- Task: keep rain out between a camera's metal shell and its end covers, front and back.
- Shell's outline, from its centre: 102 mm wide, 96 high, corners of 22 mm radius. A channel 46 mm wide enters from below, up to 32 mm under the centre. Its inner corners have 2 mm radius, its mouth 4.
- The shell's wall is 1.5 mm thick, flush with that outline.
- Covers seat on four screw posts. The wall's rim then stands 1.4 mm short of the cover.
- The posts begin 3.1 mm inside the outline.
- The seal stays on its cover when the camera is opened.
- Sun, frost and rain; the covers come off only for repair.
- 200 a year.

The covers stop on metal posts, so the gap is always 1.4 mm and the screws can't overtighten the seal. It only has to fill that gap with a light, lasting pressure. Soft closed-cell EPDM foam does so, soaks up no rain and stands sun and frost; solid rubber would bow the thin covers.

A 2 mm sheet is squeezed by 30%. That takes up unevenness in rim and cover, and leaves the foam some spring.

The ring follows the shell's outline, channel included, and is 2.5 mm wide. This is 1 mm more than the wall's thickness, so the rim still lands on foam if the ring is stuck on a little askew. It also clears the posts by 0.6 mm. A 3 mm ring would clear them by only 0.1 mm, which is less than a hand can keep to, and foam trapped there would hold the cover off its seats.

A laser cuts the ring in one piece, without joints that could leak, and 200 a year need no cutting die. It is bonded to its cover.

CAD program (FreeCAD, mm):

```python
"""Shell gasket."""

import FreeCAD as App
import Part
from FreeCAD import Vector

CAMERA_W = 102
CAMERA_H = 96
CAMERA_R = 22
SHELF_W, SHELF_T, SHELF_R = 46, 2, 2  # the channel's width, the thickness of the shell's floor above it (the shelf), and the radius of its inner corners
SEAM_W = 2.5  # 1 wider than the shell's rim, and 0.6 clear of the screw posts
SEAM_T = 2
ZOOM = (50, 76, 60)  # width, length and height of the camera's inner block, which is centred in the shell and stands on the shelf


def upright(shape):
    """The edges that run through the gasket's thickness."""
    return [e for e in shape.Edges if e.BoundBox.ZLength > SEAM_T / 2]


def shell_outline(by=0):
    """The camera from the front, with the channel under its shelf, drawn so far inside its edge."""
    w, h = CAMERA_W - 2 * by, CAMERA_H - 2 * by
    channel_w = SHELF_W + 2 * by
    channel_top = -ZOOM[2] / 2 - SHELF_T + by

    outline = Part.makeBox(w, h, SEAM_T, Vector(-w / 2, -h / 2, 0))
    outline = outline.makeFillet(CAMERA_R - by, upright(outline))
    outline = outline.cut(Part.makeBox(channel_w, h, SEAM_T, Vector(-channel_w / 2, channel_top - h, 0)))

    corners = [e for e in upright(outline) if abs(abs(e.CenterOfMass.x) - channel_w / 2) < 0.01]
    outline = outline.makeFillet(SHELF_R + by, [e for e in corners if e.CenterOfMass.y > 1 - h / 2])
    corners = [e for e in upright(outline) if abs(abs(e.CenterOfMass.x) - channel_w / 2) < 0.01]
    return outline.makeFillet(2 * SHELF_R - by, [e for e in corners if e.CenterOfMass.y < 1 - h / 2])


gasket = shell_outline().cut(shell_outline(SEAM_W))

result = gasket
Part.show(result)
```
